- Carries one edge of a dispenser's mechanism panel on the rack's upright, and sets how far forward the panel stands.
- Datum: front face of the upright, a steel tube 30 mm wide with 5 mm corner radii. The panel's screw line runs 5.25 mm inboard of the tube's middle.
- Panel: 8 mm thick, 356 mm high, with 4.8 mm holes for M4 screws 26, 186 and 341 mm above its lower edge. It is screwed on from the front.
- Motors stand 48 mm out behind the panel. The shielding behind them begins 41.5 mm behind the datum face.
- Beside the panel, the lead on the side wall stands 10.5 mm outboard of the screw line, and ends 0.5 mm in front of the datum face. The upright ends 5 mm above the panel.
- Load on the side nearer the needle: half the panel's weight, about 25 N, and 156 N of a 200 N drive force, which acts 75 mm off the panel's middle; the screw lines lie 133 mm off it.
- The rack is welded before the panel is fitted.
- 120 a year.

Screwed straight to the upright, the panel would drive its motors 48 - 41.5 = 6.5 mm into the shielding. A batten 10 mm thick brings them forward and leaves 3.5 mm.

That thickness also gives the threads. An M4 x 16 screw through the 8 mm panel has 8 mm left in the steel, twice its diameter, so the tube behind needs no threads. The three threads go right through, at 26, 186 and 341 mm.

The strip is 18 mm wide and 356 long, as long as the panel, which bears on it over its full height. Centred on the screw line, its outer edge lies just over 6 mm inside the end of the tube's flat, but only 10.5 - 9 = 1.5 mm from the lead on the side wall. A fillet there with legs over 2 mm would foul the lead, so the strip is welded across its two ends, with 3 mm fillets that stay within its width. Two of them, 11 mm long and 2.1 mm in the throat, carry the 181 N at about 4 N/mm2. S235 welds to the upright without trouble.

The outline is laser-cut. Welding pulls the rack, so the threads are tapped afterwards, in a jig, and match the panel's holes. By then the tube closes the holes from behind, and the 2 mm beyond the screw is too short for the tap's lead, about three pitches or 2.1 mm. So the 3.3 mm tap drill runs on through the tube's wall.

The part in FreeCAD (millimetres):

```python
"""Panel batten.

The panel bears on z = 0; the upright's front face, the datum, lies at z = -10.
x = 0 is the screw line, and y is the height over the panel's lower edge.
"""

import FreeCAD as App
import Part
from FreeCAD import Vector

BATTEN_W = 18
BATTEN_T = 10
PANEL_H = 356
PANEL_SCREW_Y = (26, 186, 341)


def holes(places, d, depth):
    return [Part.makeCylinder(d / 2, depth, Vector(x, y, 0), Vector(0, 0, -1))
            for x, y in places]


def slab(w, h, t, r, at=(0, 0)):
    """A plate under z = 0."""
    plate = Part.makeBox(w, h, t, Vector(at[0] - w / 2, at[1] - h / 2, -t))
    corners = [e for e in plate.Edges if e.BoundBox.ZLength > t / 2]
    return plate.makeFillet(r, corners)


batten = slab(BATTEN_W, PANEL_H, BATTEN_T, 2, (0, PANEL_H / 2))
batten = batten.cut(holes([(0, y) for y in PANEL_SCREW_Y], 4, BATTEN_T))

result = batten
Part.show(result)
```
